The front of our backup unit's case is yours: one a unit, 50,000 a year. It closes the case, carries the display and lets in cooling air. It must stay up while the upper half is off, and must not feed a fire.

Heights are from the desk, depths from the shells' front edge at 91 high, and x from the middle, to the right as seen from the rear. The shells are 148 wide at 91 high, lean in 3° above and below, and run from 3 to 178 high, with the roof crowned to a radius of 800 and corners of 4. Their front edge leans forward 0.6° above and below 91, by 0.9 at floor and roof. You have 20 in front of the edge.

Pegs, 4 across, stand 7 behind the edge at x ±28: the lower pair rises from ledges at 10, the upper pair hangs down to 165 from ledges at 169.6. A rib 1.2 thick lies 2.5 behind the edge from x ±66 outwards, top at 84.

The display board has 3.2 holes on 70 × 58, centred at 127, its front 7 ahead of the edge. Show a 56 × 28 window at 138; pass a 13.9 button at 104. The buzzer sits at x 20, height 108.

No screw should show or be needed here, so closing the case holds the bezel. Four lugs reach back over the pegs, with 4.4 holes for 0.2 play all round. Two side hooks with 1.6 slots drop over the 1.2 ribs and keep it upright while the upper half is off.

It is an open tray of ABS V0, walls 2.5, reaching 20 ahead of the shells. The mould parts along the rim; small slides form the lug holes and the hooks. Webs join lugs and hooks to the nearest wall.

Four posts, 6 across at their ends, hold the display board 10.5 behind the inside of the front. The board is screwed on from behind. The front has the window opening, a 14.4 hole that leaves the button 0.25 all round, three 1.5 slots for the buzzer, and six air slots, 72 × 2.2. The air slots are far too narrow for a finger.

The part in CadQuery (millimetres):

```python
"""Bezel. z is the height from the desk; y runs forward from the case's rear, and the shells' front edge is at y = SHELL_L."""

from math import radians, tan
import cadquery as cq

WIDTH, HEIGHT = 148, 178
DEPTH, SHELL_L = 298, 278
SEAM_Z, LEAN, CROWN_R, CORNER_R, EDGE_R = 91, 3, 800, 4, 3.5
WALL, RIB, PLAY, DRAFT = 2.5, 1.2, 0.15, 0.6
SLOPE = tan(radians(DRAFT))
FOOT_H = 3
FLOOR_Z = FOOT_H + WALL
PEG_X, PEG_Y, PEG_D, LUG_Z, LUG_W = 28, 271, 4, (10, 167), 14
HOOK_X, HOOK_Y, HOOK_Z, HOOK_H = 67, 275.5, 84, 8
VENT_W = 2.2
VENT_PITCH = 6
VENT_L = 36
PILOT = {2.2: 1.75, 2.9: 2.3, 4.2: 3.4}  # holes for thread-forming screws
WINDOW = (56, 28)
WINDOW_Z = 138
BUTTON_D = 14
BUTTON_Z = 104
DISPLAY_Z = 127
DISPLAY_Y = 285
DISPLAY_SCREWS = (70, 58)
BUZZER_AT = (-20, 108)  # its x is as seen from the front


def boss(x, z, d, root, tip):
    """A drafted round, d across at its tip."""
    length = abs(tip - root)
    return cq.Solid.makeCone(
        d / 2 + length * SLOPE,
        d / 2,
        length,
        cq.Vector(x, root, z),
        cq.Vector(0, 1 if tip > root else -1, 0),
    )


def rib(x, z, w, l, root, tip):
    """A drafted block, w by l at its tip."""
    grow = 2 * (root - tip) * SLOPE
    return (
        cq.Workplane("XZ", origin=(x, root, z))
        .rect(w + grow, l + grow)
        .extrude(root - tip, taper=DRAFT)
    )


def rear(y):
    """The plane at y, seen from the rear: its axes are x and z, its normal points to the rear."""
    return cq.Workplane("XZ", origin=(0, y, 0))


def section(inset=0):
    """The case seen from the rear: leaning sides, flat floor, crowned roof."""
    side = [
        (WIDTH / 2 - inset - abs(z - SEAM_Z) * tan(radians(LEAN)), z)
        for z in (FOOT_H + inset, SEAM_Z, HEIGHT + 1)
    ]
    return (
        cq.Sketch()
        .polygon([*side, *[(-x, z) for x, z in side[::-1]], side[0]])
        .push([(0, HEIGHT - CROWN_R)])
        .circle(CROWN_R - inset, mode="i")
        .reset()
        .vertices("<Y or >Y")
        .fillet(CORNER_R - inset)
        .reset()
    )


def roof_z(x):
    return HEIGHT - x * x / (2 * CROWN_R)


def bezel_body(inset):
    y0, y1 = SHELL_L - 2, DEPTH - inset
    return (
        rear(y0)
        .placeSketch(
            section(inset),
            section(inset + 0.4).moved(cq.Location(cq.Vector(0, 0, y0 - y1))),
        )
        .loft(ruled=True)
        .faces(">Y")
        .edges()
        .fillet(EDGE_R - 0.2 - inset)
    )


inside = DEPTH - WALL
seam_y = SHELL_L + PLAY
far = seam_y + HEIGHT * SLOPE

# the rear edge is drafted toward floor and roof
shell_space = (
    cq.Workplane("YZ")
    .polyline([
        (0, SEAM_Z - HEIGHT),
        (far, SEAM_Z - HEIGHT),
        (seam_y, SEAM_Z),
        (far, SEAM_Z + HEIGHT),
        (0, SEAM_Z + HEIGHT),
    ])
    .close()
    .extrude(WIDTH, both=True)
)
part = bezel_body(0).cut(bezel_body(WALL)).cut(shell_space)

for s in (-1, 1):
    for z, wall_z in zip(LUG_Z, (FLOOR_Z - 1, roof_z(PEG_X) - WALL + 1)):  # lugs, each webbed to the wall beside it
        mid = z + WALL / 2
        part = part.union(rib(s * PEG_X, mid, LUG_W, WALL - 0.2, inside, PEG_Y - 5))
        part = part.union(rib(s * PEG_X, (mid + wall_z) / 2, RIB, abs(mid - wall_z), inside, SHELL_L + 2))
        part = part.cut(
            cq.Workplane("XY", origin=(s * PEG_X, PEG_Y, z - 1))
            .circle((PEG_D + 0.4) / 2)
            .extrude(WALL + 2)
        )
    part = part.union(rib(s * HOOK_X, HOOK_Z, 2, HOOK_H, inside, HOOK_Y - 4))  # keeps the bezel upright while the upper shell is off
    part = part.union(rib(s * (HOOK_X + 3), HOOK_Z, 6, RIB, inside, SHELL_L + 2))
    part = part.cut(
        cq.Workplane("XY", origin=(s * HOOK_X, HOOK_Y, HOOK_Z - HOOK_H))
        .box(4, RIB + 0.4, HOOK_H + PLAY, centered=(True, True, False))
    )
    for z in (DISPLAY_Z - DISPLAY_SCREWS[1] / 2, DISPLAY_Z + DISPLAY_SCREWS[1] / 2):
        part = part.union(cq.Workplane(obj=boss(s * DISPLAY_SCREWS[0] / 2, z, 6, inside, DISPLAY_Y)))
        part = part.cut(cq.Workplane(obj=boss(s * DISPLAY_SCREWS[0] / 2, z, PILOT[2.9] - 0.1, DISPLAY_Y, inside)))

window = rear(DEPTH).center(0, WINDOW_Z).rect(*WINDOW).extrude(WALL).edges("|Y").fillet(3)
button = rear(DEPTH).center(0, BUTTON_Z).circle(BUTTON_D / 2 + 0.2).extrude(WALL)
vents = (
    rear(DEPTH)
    .center(0, 42)
    .rarray(1, VENT_PITCH, 1, 6)
    .slot2D(2 * VENT_L, VENT_W)
    .extrude(WALL)
)
buzzer = (
    rear(DEPTH)
    .center(-BUZZER_AT[0], BUZZER_AT[1])
    .rarray(4, 1, 3, 1)
    .slot2D(10, 1.5, 90)
    .extrude(WALL)
)

result = part.cut(window).cut(button).cut(vents).cut(buzzer)
```
